Tubes spin in this heated vacuum chamber of a benchtop concentrator, their tips sweeping 202 mm; it must hold 20 mbar of water and ethanol vapour and warm from 20 to 55 °C within 20 minutes, on a 250 W band heater 45 mm wide, and 400 are needed a year. Heights run from the seat of the bearing plate, which has a 79.9 mm spigot 3 mm deep and three M4 screws on a 45 mm radius: the lid's pane lands at 121.5 mm with 5.0 kN, beside a silicone seal 254 mm in mean diameter and 4.4 mm across its foot; the deck's underside, with a 268 mm hole and four M4 studs on a 142 mm radius, is at 116.5 mm; an R 1/4 nipple enters at 79 mm. At 46 mm below, a flat plate on an 80 x 3 mm O-ring and four M4 screws, 84 x 62 mm apart, closes a well for a 60 mm coupling disc. A thermal fuse and a thermistor sit under the floor at 18 mm below, each on an M3 screw, 85 mm to either side of the axis. A foam strip 6 mm wide and 3 mm thick seals the chamber to the deck's underside.

Cut from solid, this shape would start as some 30 kg of aluminium and end near 4 kg, so it is sand cast in A356 and milled where it seals or locates. Aluminium also spreads the heat: 4 x 900 x 35 / 250 = 504 s to 55 °C, losses aside.

The bore has 2° of draft and the outside 1°. The wall grows from about 8 mm under the flange to 10 mm at the floor, so the metal freezes from the flange toward the well. Air pressure puts only 0.101 x 131 / 8 = 1.7 MPa into it.

The pane lands on a rim 2 mm wide, at 5,000 / 1,560 = 3.2 MPa. Outside the rim a groove 4 mm wide pinches the seal's 4.4 mm foot. The flange laps the deck from below, and the rim rises through the hole.

An 80 mm register centres the bearing plate. The O-ring's groove is 2.3 mm deep, a squeeze of 23%. PTFE coats the inside against vapour; the outside stays bare, so that the heater grips metal.

CAD program (FreeCAD, mm):

```python
"""Chamber."""

import FreeCAD as App
import Part
from FreeCAD import Vector
from math import cos, radians, sin, tan

SHEET = 1.5
DECK = 286
UNDER_DECK = DECK - SHEET
CLEAR, PITCH = {2: 2.4, 3: 3.4, 4: 4.5, 5: 5.5, 6: 6.6}, {2: 0.4, 3: 0.5, 4: 0.7, 5: 0.8, 6: 1}
SEAT_Z = 168
BORE_R, WALL, DRAFT, RIM_Z, FLOOR_Z, FLOOR_T = 123, 8, 2, 121.5, -2, 11
OUTER_DRAFT = 1  # under the bore's, so that the wall thickens toward the floor and freezes from the flange to the risers
RIM_R, LAND_Z, SEAL_R, SEAL_Z = BORE_R + WALL, 120, (125, 129), 116.5
NECK_R = RIM_R - 0.3
FLANGE_R = 139.5
GASKET_R = 137
GASKET_SEAT = 2
EAR_R, EAR_W, EAR_T, EAR_Z, STUD_RELIEF = 142, 15, 5, UNDER_DECK - SEAT_Z, (6.5, 1)
EARS = [(EAR_R * cos(radians(a)), EAR_R * sin(radians(a))) for a in (30, 150, 210, 330)]
WELL_R = 36
WELL_OUT = 48
WELL_Z = -46
PAD_RADIUS = 55
REGISTER_D = 80
REGISTER_H = 4
ORING_BORE = 80
ORING_GROOVE = (4, 2.3)
WELL_SCREWS = [(x, y) for x in (-42, 42) for y in (-31, 31)]
PLATE_SCREWS = [(45 * cos(radians(a)), 45 * sin(radians(a))) for a in (90, 210, 330)]
SENSOR_BOSSES, BOSS_R, BOSS_Z = [(-85, 0), (85, 0)], 7, -18
PORT_Z = 79
PORT_THREAD = 13.16
TAPPED = {3: 7, 4: 9, 6: 12}  # depth of blind threads
UP = Vector(0, 0, 1)
DOWN = Vector(0, 0, -1)
BACK = Vector(0, 1, 0)


def turned(*outline, radii=()):
    """A body of revolution from (r, z) corners; radii are (corner's number, radius)."""
    points = [Vector(r, 0, z) for r, z in outline]
    corners = [(p,) for p in points]
    for k, radius in radii:
        p = points[k]
        before = (points[k - 1] - p).normalize()
        after = (points[(k + 1) % len(points)] - p).normalize()
        half = before.getAngle(after) / 2
        length = radius / tan(half)
        middle = (before + after).normalize() * (radius / sin(half) - radius)
        corners[k] = (p + before * length, p + middle, p + after * length)
    edges = []
    for k, corner in enumerate(corners):
        if len(corner) == 3:
            edges.append(Part.Arc(*corner).toShape())
        edges.append(Part.LineSegment(corner[-1], corners[(k + 1) % len(corners)][0]).toShape())
    return Part.Face(Part.Wire(edges)).revolve(Vector(0, 0, 0), UP, 360)


def ring(bore, d, h):
    return turned((bore / 2, 0), (d / 2, 0), (d / 2, h), (bore / 2, h))


def slot(x, y, z, width):
    """The outline of an ear at height z."""
    outer, inner = Vector(x, y, z), Vector(x * 0.8, y * 0.8, z)
    along = Vector(x, y, 0).normalize() * (width / 2)
    side = Vector(-along.y, along.x, 0)
    return Part.Wire([
        Part.LineSegment(inner - side, outer - side).toShape(),
        Part.Arc(outer - side, outer + along, outer + side).toShape(),
        Part.LineSegment(outer + side, inner + side).toShape(),
        Part.Arc(inner + side, inner - along, inner - side).toShape(),
    ])


def punch(body, d, places, reach, way=UP):
    """Cuts round holes, as long as the reach and centred on these places."""
    for p in places:
        body = body.cut(Part.makeCylinder(d / 2, reach, p - way * (reach / 2), way))
    return body


def tap(body, d, places, deep, way=UP):
    """Cuts blind tapped holes into faces at these places; the core hole goes three pitches deeper."""
    for p in places:
        body = body.cut(Part.makeCylinder(d / 2, deep, p, way * -1))
        body = body.cut(Part.makeCylinder((d - PITCH[d]) / 2, deep + 3 * PITCH[d], p, way * -1))
    return body


def wall_r(z):
    """The chamber's outside at height z."""
    return RIM_R - (EAR_Z - z) * tan(radians(OUTER_DRAFT))


def chamber_hollow(stock=0):
    """The room inside bowl and well."""
    lean, top, bottom = tan(radians(DRAFT)), RIM_Z + stock, WELL_Z - stock
    return turned((0, bottom), (WELL_R - stock * lean, bottom), (WELL_R + (stock - WELL_Z) * lean, stock), (PAD_RADIUS - stock, stock), (PAD_RADIUS - FLOOR_Z, FLOOR_Z),
                  (BORE_R - (RIM_Z - FLOOR_Z) * lean, FLOOR_Z), (BORE_R + stock * lean, top), (0, top), radii=[(5, 10)])


def chamber_casting(stock=0):
    """The bowl with its flange, well, ears and bosses, and stock on the faces that are cut."""
    lean, low, under, top, bottom = tan(radians(DRAFT)), FLOOR_Z - FLOOR_T, EAR_Z - EAR_T, RIM_Z + stock, WELL_Z - stock
    casting = turned((0, bottom), (WELL_OUT - stock * lean, bottom), (WELL_OUT + (low - WELL_Z) * lean, low), (wall_r(low), low), (wall_r(under), under),
                     (FLANGE_R, under), (FLANGE_R + (top - under) * lean, top), (0, top), radii=[(2, 6), (3, 19), (4, 3)])
    added = []
    for x, y in EARS:
        added.append(Part.makeLoft([slot(x, y, under, EAR_W), slot(x, y, top, EAR_W + 2 * (top - under) * lean)], True, True))
    for places, z in ((SENSOR_BOSSES, BOSS_Z), (WELL_SCREWS, WELL_Z)):
        root = BOSS_R + (low - z) * lean
        boss = turned((0, z - stock), (BOSS_R - stock * lean, z - stock), (root, low), (root + 4, low), (root + 4, low + 1), (0, low + 1), radii=[(2, 3)])
        added += [boss.translated(Vector(*p, 0)) for p in places]
    return casting.multiFuse(added).removeSplitter().cut(chamber_hollow(stock))


groove_r, (groove_w, groove_h) = ORING_BORE / 2, ORING_GROOVE
chamber = chamber_casting()
chamber = chamber.cut(turned((SEAL_R[0], SEAL_Z), (SEAL_R[1], SEAL_Z), (SEAL_R[1], LAND_Z), (NECK_R, LAND_Z), (NECK_R, EAR_Z), (EAR_R + EAR_W, EAR_Z), (EAR_R + EAR_W, RIM_Z),
                             (SEAL_R[0], RIM_Z)))
chamber = chamber.cut(ring(2 * NECK_R, 2 * GASKET_R, GASKET_SEAT).translated(Vector(0, 0, EAR_Z - GASKET_SEAT)))
chamber = chamber.cut(ring(2 * groove_r, 2 * (groove_r + groove_w), groove_h).translated(Vector(0, 0, WELL_Z)))
chamber = chamber.cut(Part.makeCylinder(REGISTER_D / 2, 2 * REGISTER_H, Vector(0, 0, -REGISTER_H)))
chamber = punch(chamber, CLEAR[4], [Vector(*p, EAR_Z) for p in EARS], 20)
chamber = punch(chamber, STUD_RELIEF[0], [Vector(*p, EAR_Z) for p in EARS], 2 * STUD_RELIEF[1])
chamber = tap(chamber, 4, [Vector(*p, 0) for p in PLATE_SCREWS], TAPPED[4])
chamber = tap(chamber, 4, [Vector(*p, WELL_Z) for p in WELL_SCREWS], TAPPED[4], DOWN)
chamber = tap(chamber, 3, [Vector(*p, BOSS_Z) for p in SENSOR_BOSSES], TAPPED[3], DOWN)
chamber = punch(chamber, PORT_THREAD, [Vector(0, BORE_R, PORT_Z)], 30, BACK)

result = chamber.removeSplitter()
Part.show(result)
```
